On a small quadcopter the battery connector must stay put at the tail while packs are changed by hand after every flight. The same piece carries the receiver's antenna. 300 a year.

Datum: the main plate's upper face; x = 0 at the middle, y towards the tail, mm.
- Two hexagon posts, 3 across flats, at (±8.8, 46.2), stand 16 high to a second plate. The piece slides on over them at any turn of the hexagon.
- XT30 connector, 10.2 x 5.2 x 10.4: the centre of its solder face is at y = 54.1, z = 9.3. Its mouth points to the tail and 62 degrees down, and it is pushed in from that side.
- Two 1.8 leads leave its solder face forwards and upwards.
- Antenna: a rod 51 long and 1.3 thick, with a hub 13.6 long and 2.4 thick. It lies across the craft and its thin lead leaves forwards.
- Knocks at the tail reach this piece.

Everything here is held by squeeze or shape, so the piece is soft: TPU, moulded solid.

Two sleeves as tall as the posts slide over them and are trapped between the plates, so no screws are needed. Their 3.6 mm bore passes the hexagon's 3.46 mm corners at any angle. It widens by half a degree from the middle to both ends, because two mould pins meet there.

Wings join the sleeves to a sloping collar. It grips the connector over 5.6 mm of its length, 0.2 mm tight on each side, under a roof 1.4 mm thick. I estimate a hold of 45 N. The collar is open at both ends, so plugging and unplugging both rely on that hold alone, and it needs a push and pull test. A channel between the wings, 7 mm above the plate, lets the leads out.

The antenna's hub snaps up into a keyhole across the underside, past a neck of about 1.8 mm. A groove takes its lead forwards. The slot walls have 3 degrees of draft where the mould shuts.

The part in CadQuery (millimetres):

```python
"""Plug holder. Two sleeves on the tail posts, whose wings flow into a collar round the XT30."""

from math import cos, radians, sin, tan
import cadquery as cq

DECK = 50  # the motors' face of the main plate, above the floor
POST_L = 16
TAIL_POST = (8.8, 46.2)
DRAFT, BORE_DRAFT, SHUT_OFF = 1, 0.5, 3
SLEEVE_D, SLEEVE_BORE, SLEEVE_LEAD_IN = 5.4, 3.6, 0.3  # sleeves pass over a post at any angle, and are clamped between the plates
XT30_W = 10.2
XT30_H = 5.2
XT30_L = 10.4
XT30_BACK, XT30_SLOPE, XT30_SQUEEZE = (0, 54.1, DECK + 9.3), 62, 0.2  # the collar is this much tight on each side, and holds with about 45 N
HOLDER_WALL, HOLDER_SPAN, COLLAR_BEVEL = 1.2, (1.8, 7.4), 1.2
YOKE_FRONT, YOKE_FLOOR = 48.2, 7
WING_PLAN, WING_R = [(11.4, 46.2), (11.2, 49.5), (6.9, 52)], 2.5  # x and y
WING_TOP, WING_FOOT = (47.5, 12), 7.8  # y and height; height at the collar
DIPOLE_HUB_D = 2.4
DIPOLE_Y = 50.8
DIPOLE_H = 4.3
DIPOLE_SLIT, DIPOLE_GROOVE = 1.7, 1.3  # the hub snaps in from below, and its lead leaves forward
RX_COAX = 0.8


def pair(x, y):
    return [(x, y), (-x, y)]


def sleeve_bore(draft=0):
    """The bore for a post, about its middle, with a lead-in at each end."""
    waist, half = SLEEVE_BORE / 2, POST_L / 2
    mouth = waist + (half - SLEEVE_LEAD_IN) * tan(radians(draft))
    upper = [(mouth, half - SLEEVE_LEAD_IN), (mouth + SLEEVE_LEAD_IN, half), (0, half)]
    lower = [(x, -z) for x, z in upper[::-1]]
    return cq.Workplane("XZ").polyline([*lower, (waist, 0), *upper]).close().revolve(360, (0, 0), (0, 1))


def xt30_plane(drop=0):
    """On the plug's solder face; z runs toward its mouth."""
    x, y, z = XT30_BACK
    return cq.Plane((x, y, z - drop), (1, 0, 0), (0, cos(radians(XT30_SLOPE)), -sin(radians(XT30_SLOPE))))


def on_xt30(along, up):
    """y and height of a point beside the plug: along its axis from the solder face, and across it."""
    point = xt30_plane(DECK).toWorldCoords((0, -up, along))
    return point.y, point.z


def xt30_pocket():
    """The collar's bore. Seen along the posts, its roof and its bed lie side by side."""
    outline = cq.Sketch().rect(XT30_W - 2 * XT30_SQUEEZE, XT30_H - 2 * XT30_SQUEEZE).vertices().fillet(0.5)
    return (
        cq.Workplane(xt30_plane(DECK))
        .workplane(offset=HOLDER_SPAN[0])
        .placeSketch(outline)
        .extrude(HOLDER_SPAN[1] - HOLDER_SPAN[0])
    )


def keystone(width, height):
    """A trapezoid that stands on the origin; its sides lean in by the shut-off angle."""
    foot, head = width / 2, width / 2 - height * tan(radians(SHUT_OFF))
    return [(-foot, 0), (foot, 0), (head, height), (-head, height)]


def dipole_seat():
    """A keyhole across the holder's underside, and a groove forward from it."""
    lean = DIPOLE_H * tan(radians(SHUT_OFF))
    origin = (0, DIPOLE_Y, 0)
    slit = (
        cq.Workplane("YZ", origin=origin)
        .polyline(keystone(DIPOLE_SLIT + 2 * lean, DIPOLE_H))
        .close()
        .extrude(2 * TAIL_POST[0], both=True)
    )
    hub = (
        cq.Workplane("YZ", origin=origin)
        .center(0, DIPOLE_H)
        .circle(DIPOLE_HUB_D / 2)
        .extrude(2 * TAIL_POST[0], both=True)
    )
    groove = (
        cq.Workplane("XZ", origin=origin)
        .polyline(keystone(DIPOLE_GROOVE + 2 * lean, DIPOLE_H + RX_COAX))
        .close()
        .extrude(DIPOLE_Y - TAIL_POST[1])
    )
    return slit.union(hub).union(groove)


def holder_blank():
    """The plan of the wings and the collar, drawn up to the posts' height. The keyhole's core shuts on these walls."""
    side = [*WING_PLAN, (WING_PLAN[-1][0], XT30_BACK[1] + XT30_L)]
    outline = [(-x, y) for x, y in side[::-1]] + side
    bends = cq.selectors.BoxSelector((-20, WING_PLAN[1][1] - 0.1, -1), (20, XT30_BACK[1], 1))
    plan = cq.Sketch().polygon([*outline, outline[0]]).vertices(bends).fillet(WING_R)
    blank = cq.Workplane("XY").placeSketch(plan).extrude(POST_L, taper=SHUT_OFF)

    # the recess between the wings' fronts is widest at the top, and is drawn down from there
    inner, outer = (XT30_W / 2, YOKE_FRONT), (TAIL_POST[0] - 1, TAIL_POST[1])
    beyond = (2 * outer[0] - inner[0], 2 * outer[1] - inner[1])
    recess = (
        cq.Workplane("XY", origin=(0, 0, POST_L))
        .polyline([(-beyond[0], beyond[1]), beyond, inner, (-inner[0], inner[1])])
        .close()
        .offset2D(POST_L * tan(radians(SHUT_OFF)), "intersection")
        .extrude(-POST_L, taper=SHUT_OFF)
    )
    return blank.cut(recess)


slope, roof = tan(radians(XT30_SLOPE)), XT30_H / 2 + HOLDER_WALL
back, end, bed = on_xt30(HOLDER_SPAN[0], roof), on_xt30(HOLDER_SPAN[1], roof), on_xt30(HOLDER_SPAN[0], XT30_SQUEEZE - XT30_H / 2)
toe, valley = (end[0] - end[1] * slope, 0), (back[0] - (back[1] - WING_FOOT) * slope, WING_FOOT)
yoke, pocket, bore, seat = holder_blank(), xt30_pocket(), sleeve_bore(BORE_DRAFT), dipole_seat()

# between the wings, for the plug's back and the leads
foot = XT30_W / 2 + 0.1 - YOKE_FLOOR * tan(radians(DRAFT))
head = foot + POST_L * tan(radians(DRAFT))
channel = (
    cq.Workplane("YZ")
    .polyline([(0, YOKE_FLOOR), (bed[0] - (YOKE_FLOOR - bed[1]) / slope, YOKE_FLOOR), bed, back, (back[0], POST_L), (0, POST_L)])
    .close()
    .extrude(TAIL_POST[0], both=True)
    .intersect(
        cq.Workplane("XZ")
        .polyline([(-foot, 0), (foot, 0), (head, POST_L), (-head, POST_L)])
        .close()
        .extrude(-(XT30_BACK[1] + XT30_L))
    )
)

profile = (
    cq.Workplane("YZ")
    .polyline([(0, 0), toe, end, back, valley, WING_TOP, (0, WING_TOP[1])])
    .close()
    .extrude(2 * TAIL_POST[0], both=True)
)
holder = (
    yoke.intersect(profile)
    .faces(cq.selectors.ParallelDirSelector(xt30_plane().yDir))
    .edges("<X or >X")
    .chamfer(COLLAR_BEVEL)
)
sleeve = cq.Workplane(obj=cq.Solid.makeCone(SLEEVE_D / 2 + POST_L * tan(radians(BORE_DRAFT)), SLEEVE_D / 2, POST_L))
for x, y in pair(*TAIL_POST):
    holder = holder.union(sleeve.translate((x, y, 0)))
holder = holder.cut(channel).cut(pocket)
for x, y in pair(*TAIL_POST):
    holder = holder.cut(bore.translate((x, y, POST_L / 2)))
holder = holder.cut(seat)

result = holder
```
